Inside a robot's forearm drive, cables run through a hollow shaft that spins at up to 3,100 rpm. They must never touch it.
- Datum: the end face of the reducer's slow output, which has a Ø20 bore 8 mm deep.
- The spinning shaft, bore Ø21, lies from 9 to 61 mm behind that face.
- In front, the forearm tube leaves a round pocket Ø68 and 2.1 mm deep, with a Ø64 bore beyond it.
- The cable bundle is Ø11.5 and twists 195° each way. Its plugs, 8.8 x 12 and 9.8 x 11 mm over their catches, are drawn through one after the other beside cables already in place.
- 300 a year.

The guard should turn with the slow output, so the cables never rub on anything fast. I turn it from acetal, which is slippery and does no harm if it brushes the shaft.

Its bore is Ø17, as wide as the shaft allows with a sound wall, because the plugs need the room more than the bundle does. Outside it is Ø19.6. That leaves a 1.3 mm wall and a 0.7 mm gap to the shaft all round. It runs 64 mm back, 3 mm past the shaft's end, so no cable meets that edge.

An 8 mm length at Ø20.08 presses into the output's bore. Since a plastic press fit can creep loose, a Ø67 x 2 flange is also shut into the pocket, where the Ø64 shoulder holds it. The mouth is chamfered by 1 mm for the cables.

The part in CadQuery (millimetres):

```python
"""Cable sleeve. Keeps the harness off the fast hollow shaft; its flange is shut in between the J4 output and the tube"""

import cadquery as cq

PRESS = 0.08
WAVE_20_LENGTH, WAVE_20_PROUD = 32, 4
SLEEVE_D, SLEEVE_BORE, SLEEVE_END, SLEEVE_FLANGE, SLEEVE_RIM = 20, 17, 28, 67, 2

SLEEVE_L = WAVE_20_LENGTH + WAVE_20_PROUD + SLEEVE_END
SLEEVE_PROFILE = [(SLEEVE_BORE / 2, -SLEEVE_L), (SLEEVE_D / 2 - 0.2, -SLEEVE_L), (SLEEVE_D / 2 - 0.2, -9),
                  (SLEEVE_D / 2 + PRESS / 2, -8), (SLEEVE_D / 2 + PRESS / 2, 0), (SLEEVE_FLANGE / 2, 0), (SLEEVE_FLANGE / 2, SLEEVE_RIM),
                  (SLEEVE_BORE / 2, SLEEVE_RIM)]

sleeve = (
    cq.Workplane("XZ")
    .polyline(SLEEVE_PROFILE)
    .close()
    .revolve(360, (0, 0), (0, 1))
    .faces("<Z")
    .edges()
    .chamfer(0.3)
    .faces(">Z")
    .edges(cq.selectors.RadiusNthSelector(0))
    .chamfer(1)
)

result = sleeve
```
